- Upright for each corner of an indoor switchboard frame, 2,286 mm high; 4,000 a year.
- Datum: the corner where the front or rear plane meets the side plane, at half height.
- Flush covers, 20.5 mm deep, end 42.5 mm along the front or rear and 62 mm along the side.
- Cover screws, M6: 52.5 mm along, at 0, ±825.5, ±984.25 and ±1,079.5 in front, and ±158.75, ±571.5 and ±984.25 at the rear. On the side: 72 mm along, at ±156 and ±1,014.
- Base and top channels lie 23.5 mm behind both planes. M6 threads: 55.5 mm along the front, 84 mm along the side, at ±1,103 and ±1,126.
- Next frame: 5/16 in bolts through the side, 41.5 mm along, at 0 and ±990.6. Plugs for 10 x 24 mm openings close unused ones.
- The roof's corner is cut 25 mm at 45°.
- Earthing: from the channels to the post, and on to the covers, through their M6 screws.
- On an uneven floor two posts may carry all 260 kg.

Four corners with different cover screws could mean four posts. I put the front and rear patterns into one post and mirror them about half height. It then fits every corner, turned end for end where needed. That makes 4,000 equal posts a year, about 9 km of one profile, so it is punched and roll-formed from coil, in 2.5 mm DC01, and powder-coated. The paint is masked under the heads of the channels' screws, 15 mm across, and in the standoffs' holes, because post and covers are earthed there.

The section has six bends. Two of 45° form the chamfer that follows the roof. The others step both edges back 21 mm, which leaves 0.5 mm behind the covers' flanges and lets them lie flush. The 8.7 mm holes take clinched M6 standoffs for the cover screws; the 7 mm holes clear the channels' screws.

The joining slots are 10 x 24, so a 7.9 mm bolt can sit 8 mm high or low.

Load doesn't decide the section: 260 x 9.81 / 2 = 1,275 N on about 420 mm² at the middle slot is 3 MPa.

The part in CadQuery (millimetres):

```python
"""Corner post. About the cabinet's corner, at half height. The same either way up, so it fits all four corners."""

from math import atan2, cos, degrees, radians, sin, tan
import cadquery as cq

WIDTH = 965
HEIGHT = 2286
MID = HEIGHT / 2
STEP = 31.75  # the 1.25 in grid of rails, bars and plates
FRAME_T = 2.5
POST_R = 2.4
CLEAR = 7
RECESS = 21  # from the skin to the posts' seats and the dead front
CLINCH_6 = 8.7
SEAM = 2  # between a cover and a post
SCREW_EDGE = 10  # from a cover's edge to its screws
POST_CHAMFER, POST_FRONT, POST_SIDE = 25, 40.5, 60
POST_FRONT_SEAT, POST_SIDE_SEAT = 70, 98
SIDE_POST_Y = 322
SIDE_POST_W = 192
JOIN_SLOT, JOIN_SLOT_R, JOIN_SLOT_Y, JOIN_SLOT_PITCH = (10, 24), 2, 41.5, 152.4  # for 5/16 in section joining bolts
JOIN_SLOT_Z = (JOIN_SLOT_PITCH, MID, HEIGHT - JOIN_SLOT_PITCH)
RING_SCREW_Z, RING_SCREW_X, RING_SCREW_Y = (17, 40), 427, 84
COVER_W = WIDTH - 2 * (POST_FRONT + SEAM)
COVER_SCREW_X = COVER_W / 2 - SCREW_EDGE
VENT_SCREW_Z = (2 * STEP, 5 * STEP)
GUTTER_OUTER_Z = (10 * STEP, MID, HEIGHT - 10 * STEP)
HALF_Z = (MID / 2, 3 * MID / 2)
SIDE_SCREW_Z = (129, 987, HEIGHT - 987, HEIGHT - 129)
NARROW_Y = (POST_SIDE + SEAM, SIDE_POST_Y - SIDE_POST_W / 2 - SEAM)
REAR_SCREW = 13 * STEP
REAR_SCREW_Z = [z + s * REAR_SCREW for z in HALF_Z for s in (-1, 0, 1)]


def polar(origin, radius, angle):
    return origin[0] + radius * cos(radians(angle)), origin[1] + radius * sin(radians(angle))


def bearing(a, b):
    return degrees(atan2(b[1] - a[1], b[0] - a[0]))


SIDES = (-1, 1)


def fold(line, t, r, length):
    """A sheet of thickness t, bent along its middle line with inside radius r, centred on the XY plane."""
    ways = [bearing(a, b) for a, b in zip(line, line[1:])]
    turns = [0, *((b - a + 180) % 360 - 180 for a, b in zip(ways, ways[1:])), 0]
    faces = {s: [polar(p, s * t / 2 / cos(radians(turn / 2)), way + turn / 2 + 90) for p, way, turn in zip(line, [ways[0], *ways], turns)] for s in SIDES}
    sheet = cq.Workplane("XY", origin=(0, 0, -length / 2)).polyline([*faces[-1], *faces[1][::-1]]).close().extrude(length)
    for s in SIDES:
        for corner, turn in zip(faces[s], turns):
            if turn:
                bend = cq.selectors.NearestToPointSelector((*corner, 0))
                sheet = sheet.edges(bend).fillet(r if s * turn > 0 else r + t)
    return sheet


def pierce(plane, spots, d, reach=8):
    """Round holes to cut, to this reach on both sides of the plane."""
    return plane.pushPoints(spots).cylinder(2 * reach, d / 2)


def window(plane, spots, size, r, reach=8):
    """Rectangular openings to cut, with corners of radius r."""
    return plane.pushPoints(spots).box(*size, 2 * reach).edges("|X").fillet(r)


h = FRAME_T / 2
crease, seat = POST_CHAMFER + h * tan(radians(22.5)), RECESS + h
front, side = cq.Workplane("XZ", origin=(0, seat, 0)), cq.Workplane("YZ", origin=(seat, 0, 0))
covers = sorted({s * (MID - z) for s in SIDES for z in (*VENT_SCREW_Z, *GUTTER_OUTER_Z, *REAR_SCREW_Z)})
rings = [s * (MID - z) for s in SIDES for z in RING_SCREW_Z]
post = (
    fold([(POST_FRONT_SEAT, seat), (POST_FRONT - h, seat), (POST_FRONT - h, h), (crease, h), (h, crease),
          (h, POST_SIDE - h), (seat, POST_SIDE - h), (seat, POST_SIDE_SEAT)], FRAME_T, POST_R, HEIGHT)
    .cut(pierce(front, [(WIDTH / 2 - COVER_SCREW_X, z) for z in covers], CLINCH_6))
    .cut(pierce(front, [(WIDTH / 2 - RING_SCREW_X, z) for z in rings], CLEAR))
    .cut(pierce(side, [(NARROW_Y[0] + SCREW_EDGE, z - MID) for z in SIDE_SCREW_Z], CLINCH_6))
    .cut(pierce(side, [(RING_SCREW_Y, z) for z in rings], CLEAR))
    .cut(window(cq.Workplane("YZ"), [(JOIN_SLOT_Y, z - MID) for z in JOIN_SLOT_Z], JOIN_SLOT, JOIN_SLOT_R))
)

result = post
```
